Two arm joints of our robot need the same driven belt pulley on the gear's input shaft. The motor's pulley has 15 teeth, HTD 5M, and the stage must reduce 4:1. The belt is 9 mm wide.

Zero is the outer face of the shaft's rear bearing, with plus away from the gear. The shaft is 25.01 mm in diameter and ends at +7, with a flat 11.6 mm from its axis. It is hollow, and a 17 mm tube stands out of it to +12, through a lip seal of 21 mm outside diameter that lies flush in the shaft's end. The bearing's inner ring is 28.8 mm in outside diameter. Round it the housing has a bearing hub 45 mm in diameter that reaches +1.5, with a 33 mm bore. The housing's wall lies at -6. The belt runs from -4.5 to +4.5. An encoder begins at +8.

Torque is about 7 N m at peak, both ways. The pulley must come off with a puller for service. The space is dry and closed. We need 120 a year.

Four times 15 teeth gives 60, and a toothed diameter of 94.35 mm. The belt runs level with the bearing's face, so the pulley has to reach back over the housing's bearing hub. I make it a cup: a 12 mm rim from -5 to +7, a 4 mm web at the outer end, and a 28.5 mm hub that enters the 33 mm bore and stops against the bearing's inner ring. The web clears the bearing hub by 1.5 mm, the wall by 1 mm and the encoder by 1 mm.

The hub is round all the way, and ends 14.25 mm from the axis. The inner ring ends at 14.4 mm, and what stands out further rubs on the part of the bearing that stands still. In the model a block forms the bore's flat. If it reached 13.75 mm out and 6.25 mm to each side, two corners would stand at 15.1 mm and rub. I end it at 13 and 5 mm, which still fills the flat and keeps the corners inside the hub, at 13.9 mm.

It is turned from 7075, with teeth and bore milled, then anodised against belt wear. Light metal also keeps down the inertia on the fast side of the gear. The rim is 4.5 mm thick, which leaves about 2.3 mm under the tooth gaps.

The bore has 0.05 mm of play and a matching flat. It slides on cold with retaining compound, and the flat backs up the bond. A puller parts it, but the 1 mm behind the rim is too little for jaws. So the web has three M5 holes, tapped through on a 54 mm circle, where the puller's screws pass outside the bearing hub with 2 mm to spare. The puller then presses on the shaft's end through a steel sleeve that goes over the tube. The sleeve must be 21.5 mm inside, to spare the seal, and 23 mm outside, so that the bore's flat passes over it.

The model, in CadQuery:

```python
"""Pulley 60. z = 0 is the back of the gear, and plus points towards the gear; the brief's zero lies at z = -14, and its plus points the other way."""

from math import acos, cos, pi, sin
import cadquery as cq

SHAFT = 25
WIDTH = 7
WALL = 8
FOOT = 18
PULLEY = 60
BELT_PITCH = 5
HUB_FLAT = 11.6
BOND = 0.05
RING_FIT = 0.01

od = PULLEY * BELT_PITCH / pi - 1.14  # HTD 5M
front, back = -WALL - 1, 5 - (WALL + FOOT)

# Between hub and rim: inner radius, floor, outer radius and the hub's end.
hub, floor, rim, hub_end = SHAFT / 2 + 1.75, 9 - (WALL + FOOT), od / 2 - 4.5, -2 * WIDTH

# One belt groove, with x = 0 on the outside diameter: a round bottom and its tangent flanks.
root_x, root_r = -0.55, 1.6
mouth_x, mouth_r = 3, 1.9
flank = acos((root_r - mouth_r) / (mouth_x - root_x))
root = (root_x + root_r * cos(flank), root_r * sin(flank))
mouth = (mouth_x + mouth_r * cos(flank), mouth_r * sin(flank))
groove = (
    cq.Workplane("XY", origin=(0, 0, back))
    .moveTo(*root)
    .threePointArc((root_x - root_r, 0), (root[0], -root[1]))
    .lineTo(mouth[0], -mouth[1])
    .lineTo(*mouth)
    .close()
    .extrude(front - back)
    .val()
)
grooves = (
    cq.Workplane("XY")
    .polarArray(od / 2, 0, 360, PULLEY)
    .eachpoint(lambda loc: groove.moved(loc))
)

body = cq.Workplane("XY", origin=(0, 0, back)).circle(od / 2).extrude(front - back).cut(grooves)
body = body.cut(cq.Workplane("XY", origin=(0, 0, floor)).circle(rim).extrude(front - floor))
body = body.union(cq.Workplane("XY", origin=(0, 0, back)).circle(hub).extrude(hub_end - back))
body = body.cut(
    cq.Workplane("XY", origin=(0, 0, back))
    .circle((SHAFT + RING_FIT + BOND) / 2)
    .extrude(hub_end - back)
)

# The flat by which a pulley or a brake hub holds an input shaft. Its corners stay inside the hub.
flat_x0, flat_x1 = HUB_FLAT + BOND / 2, 0.52 * SHAFT
body = body.union(
    cq.Workplane("XY", origin=(0, 0, back))
    .center((flat_x0 + flat_x1) / 2, 0)
    .rect(flat_x1 - flat_x0, 2 * SHAFT / 5)
    .extrude(hub_end - back)
)

# tapped M5, for a puller
body = body.cut(
    cq.Workplane("XY", origin=(0, 0, back))
    .polarArray(27, 0, 360, 3)
    .circle(5 / 2)
    .extrude(floor - back)
)

result = body
```
